- Presses a toothed belt, 15 mm wide, into the grooves of a clamp, and spreads the force of two screws over the belt's back.
- It lies loose in the clamp's slot, 32 mm long and 16 mm high. Behind the belt 4.5 mm is free.
- Two M4 set screws bear on its back, 8 mm each side of the middle and 10.5 mm above the slot's lower edge, tightened to 0.8 N m.
- The belt pulls with up to 125 N, in both directions.
- It must slide in from the slot's open side and leave the belt's back unmarked.
- Dry, indoors. 900 a year.

Each screw at 0.8 N m presses with roughly 0.8 / (0.2 x 0.004) = 1,000 N. Spread over the belt that is 2,000 / (32 x 15) = 4 MPa on average. The belt runs midway up the slot and the screws stand 2.5 mm above its middle, a sixth of its width, so the pressure climbs from about nothing at the belt's lower edge to 8 MPa at its upper one. Without a plate the screw points would cut into the belt.

The plate is a plain rectangle of 32 x 16 mm that fills the slot. Thickness is the one real choice. The ends overhang the screws by 8 mm and bend with 62.5 N/mm x 8² / 2 = 2,000 N mm. At 4 mm thick that gives 47 MPa, well inside what 5052-H32 bears. At 2 mm it would be 190 MPa, about its yield. Four millimetres also leaves 0.5 mm to slide it in.

It is laser-cut from sheet, and tumbling takes off the burrs that would mark the belt. It needs no holes, since slot and screws hold it.

The part in FreeCAD (millimetres):

```python
"""Pressure plate. The slot's lower edge is at z = 5.5; the screws bear on the face y = 0, and the face y = 4 lies on the belt."""

import FreeCAD as App
import Part
from FreeCAD import Vector


def pair(half, middle=0):
    return (middle - half, middle + half)


CLAMP_L = 32
CLAMP_Z = (5.5, 22)
CLAMP_BACK_Z = (21.5, 26.5)
PRESSURE_T = 4


def block(x, y, z):
    return Part.makeBox(x[1] - x[0], y[1] - y[0], z[1] - z[0], Vector(x[0], y[0], z[0]))


CLAMP_SLOT_Z = (CLAMP_Z[0], CLAMP_BACK_Z[0])

plate = block(pair(CLAMP_L / 2), (0, PRESSURE_T), CLAMP_SLOT_Z)

result = plate
Part.show(result)
```
